- Keeps sand in the pumped water out of a three-armed planetary gear carrier. It turns with the carrier at 80 rpm.
- Datum: the carrier's axis and the top of its walls (height 0).
- Carrier walls, seen from above: a hub of radius 27, and arms at 0, 120 and 240°. Each arm is 42 mm wide, with round lobes of radius 29.4 at 35.4 mm out and radius 31 at 86.1 mm out. The raised walls end at radius 73.6.
- Three bosses at radius 22, at 60, 180 and 300°, with cored holes for 3.5 mm screws.
- A shaft's neck, 23 mm across, passes the middle at up to 880 rpm relative to the carrier. Its flange, 30 mm across, starts at height 3.0.
- Fixed housing above: height 3.2 at radius 73.5, rising inward.
- Must come off so that grit can be rinsed out. 1,500 a year.

Everything this part touches is flat, so it can be flat too: 1.5 mm stainless steel 316 sheet, laser-cut and deburred. At 1,500 a year that needs no mould, and the steel takes up no water. The part weighs 113 g.

Its outline follows the carrier's arms, so the water still passes between them. It stops at radius 73.5, where the raised walls end.

The 1.5 mm thickness leaves 1.5 mm to the neck's flange and 1.7 mm to the housing at the outer edge. The middle hole is 24.2 mm, a gap of 0.6 mm round the neck: small enough to keep coarse grit out, with room for run-out. The flange covers that gap from above and throws sand outward.

Three 3.9 mm holes take the screws. All stand close to the middle, so nothing holds the arms' outer parts down on the walls, and the pump draws its water up past them. From the line between two screws to an arm's end is 73.5 - 11 = 62.5 mm. If the sheet were 2 mm polypropylene, with 1,300 N/mm², a suction of only 5 mbar (0.0005 N/mm²) would lift that end by 1.5 x 0.0005 x 62.5⁴ / (1,300 x 2³) = 1.1 mm. Sand would then get in under it, and with a little creep the arm would rub on the housing, which would be only 1.2 mm away.

That is why the sheet is steel. With 193,000 N/mm², 1.5 mm of it is about 60 times as stiff: the same suction lifts the end by 1.5 x 0.0005 x 62.5⁴ / (193,000 x 1.5³) = 0.02 mm, and even 50 mbar by less than 0.2 mm. So the arms stay down on the walls and clear of the housing.

The part in build123d (millimetres):

```python
"""Gear cover."""

import math
from build123d import *

CLEAR_D = 3.9
PLANET_MODULE, SUN_TEETH, PLANET_TEETH = 1.125, 18, 45
INNER_R = PLANET_MODULE * (SUN_TEETH + PLANET_TEETH) / 2
OUTER_R = INNER_R + PLANET_MODULE * PLANET_TEETH
ARMS = (0, 120, 240)
PLATE_BORE_R = 74
ARM_END_R = 31
ARM_MID_R = 29.4
ARM_ROOT_R = 27
GEAR_COVER_T = 1.5  # stainless steel 316, so that suction doesn't lift the arms' ends
GEAR_COVER_SCREW_R = 22
SUN_NECK_D = 23


def polar(r, angle, about=(0, 0)):
    return about[0] + r * math.cos(math.radians(angle)), about[1] + r * math.sin(math.radians(angle))


def bearing_of(a, b):
    return math.degrees(math.atan2(b[1] - a[1], b[0] - a[0]))


GEAR_COVER_SCREWS = [polar(GEAR_COVER_SCREW_R, a + 60) for a in ARMS]


class via(tuple):
    """A place that an arc passes between its two neighbours in an outline."""


def outline(*points):
    """A face through corners (x, y), or (x, y, radius) where one is rounded."""
    edges, loop = [], [*points, points[0]]
    for k, p in enumerate(points):
        if isinstance(p, via):
            edges.append(Edge.make_three_point_arc(loop[k - 1][:2], tuple(p), loop[k + 1][:2]))
        elif not isinstance(loop[k + 1], via):
            edges.append(Edge.make_line(p[:2], loop[k + 1][:2]))
    face = Face(Wire(edges))
    for x, y, r in (p for p in points if len(p) == 3):
        face = face.fillet_2d(r, [min(face.vertices(), key=lambda v: math.hypot(v.X - x, v.Y - y))])
    return face


def disc(d, at=(0, 0)):
    return Face(Wire.make_circle(d / 2, Plane((*at, 0))))


def bar(a, b, w):
    """A straight band of width w."""
    angle = bearing_of(a, b)
    return outline(polar(w / 2, angle - 90, a), polar(w / 2, angle - 90, b), polar(w / 2, angle + 90, b), polar(w / 2, angle + 90, a))


def arm_lobes(inset=0.0):
    return [lobe for a in ARMS for lobe in (disc(2 * (ARM_MID_R - inset), polar(INNER_R, a)), disc(2 * (ARM_END_R - inset), polar(OUTER_R, a)), bar(polar(INNER_R, a), polar(OUTER_R, a), 2 * (21 - inset)))]


def arms_plan(inset=0.0):
    return (disc(2 * (ARM_ROOT_R - inset)) + arm_lobes(inset)).face()


def gear_cover_plan():
    return ((arms_plan() & disc(2 * PLATE_BORE_R - 1)) - [disc(SUN_NECK_D + 1.2), *(disc(CLEAR_D, p) for p in GEAR_COVER_SCREWS)]).face()


with BuildPart() as cover:
    extrude(gear_cover_plan(), GEAR_COVER_T, dir=(0, 0, 1))

result = cover.part
```
